Design the fixed block that limits and springs back a robot's sliding bumper. Measure from the slide's rear face at rest and from the top of the 8 mm plate on which the block stands. The slide's rear face reaches from 16 to 46 mm above that plate. The slide may come back 25 mm, then must hit the block, with up to 400 N. A shoulder bolt, 6 mm in diameter with a 50 mm shoulder, is screwed into the slide 29 mm above the plate and points rearwards; its head, 10 mm across and 4.5 mm high, must stop the slide at rest. Round the bolt sits a spring of 22 mm outside diameter, 1.8 mm wire, nine coils in all, 74 mm free and 1.8 N/mm, which should push with about 50 N at rest. The plate has two holes for M6 at 13 mm either side of the middle, 52.5 mm back. Posts stand 85 mm back. Fifty a year.

One block does three jobs, so I cut it from 45 mm square 6061 bar, 55 mm long, with its front face 25 mm behind the slide.

- **Spring.** For 50 N it must be about 47 mm long at rest: 25 mm of gap and a pocket 22 mm deep, 23 mm across. Fully pushed back, it has 22 mm left; its nine coils close at 16 mm.
- **Rest stop.** The bolt's head lies 25 mm inside the block. An 11 mm bore from the rear ends there, which leaves a 3 mm web with a 7 mm hole for the shoulder.
- **Length.** The head runs back 25 mm and is 4.5 mm high, so it ends at 54.5 mm, still inside.

A 400 N hit about 31 mm up tips the block with 12 N m. The two M6 screws, 27.5 mm from its rear edge, hold that with some 225 N each. Their threads are 15 mm deep and lie behind the pocket.

CAD program (CadQuery, mm):

```python
"""Bumper stop. y runs rearwards from the block's front face, 25 mm behind the slide's rear face at rest; z runs up from the plate.
CARRIER_Z, TONGUE_TOP and BUMPER_AXIS_Z are heights above the floor."""

import cadquery as cq

CARRIER_Z = 75
GUIDE_STACK = 16
BUMPER_TRAVEL, BUMPER_STOP, BUMPER_BOLT, BUMPER_POCKET = 25, (45, 55, 45), (6, 50), 22  # the rubber safety edge on the bumper's front gives 8 mm more, 33 in all
BUMPER_SPRING_D = 22  # holds the slide out until the bumper's safety edge has switched
TONGUE_TOP = CARRIER_Z - GUIDE_STACK
PITCH = {6: 1}


def tapped(size, depth, beyond=3):
    """A tapped hole's tool, upwards from z = 0; the core hole goes so many pitches beyond the threads."""
    pitch = PITCH[size]
    r = (size - pitch) / 2
    end = depth + beyond * pitch
    return (
        cq.Workplane("XZ")
        .polyline([(0, 0), (size / 2, 0), (size / 2, depth), (r, depth), (r, end), (0, end + 0.6 * r)])
        .close()
        .revolve(360, (0, 0, 0), (0, 1, 0))
    )


BUMPER_AXIS_Z = CARRIER_Z + 13
BUMPER_STOP_SCREWS = [(x, BUMPER_STOP[1] / 2) for x in (-13, 13)]

wide, long, high = BUMPER_STOP
z = BUMPER_AXIS_Z - TONGUE_TOP

# The spring's pocket in front; behind it the room in which the bolt's head runs back.
result = (
    cq.Workplane("XY")
    .box(wide, long, high, centered=(True, False, False))
    .faces("<Y").workplane(origin=(0, 0, z))
    .hole(BUMPER_SPRING_D + 1, BUMPER_POCKET)
    .faces("<Y").workplane(origin=(0, 0, z))
    .hole(BUMPER_BOLT[0] + 1, BUMPER_POCKET + 5)
    .faces(">Y").workplane(origin=(0, long, z))
    .hole(11, long + BUMPER_TRAVEL - BUMPER_BOLT[1])
)

for x, y in BUMPER_STOP_SCREWS:
    result = result.cut(tapped(6, 15).translate((x, y, 0)))
```
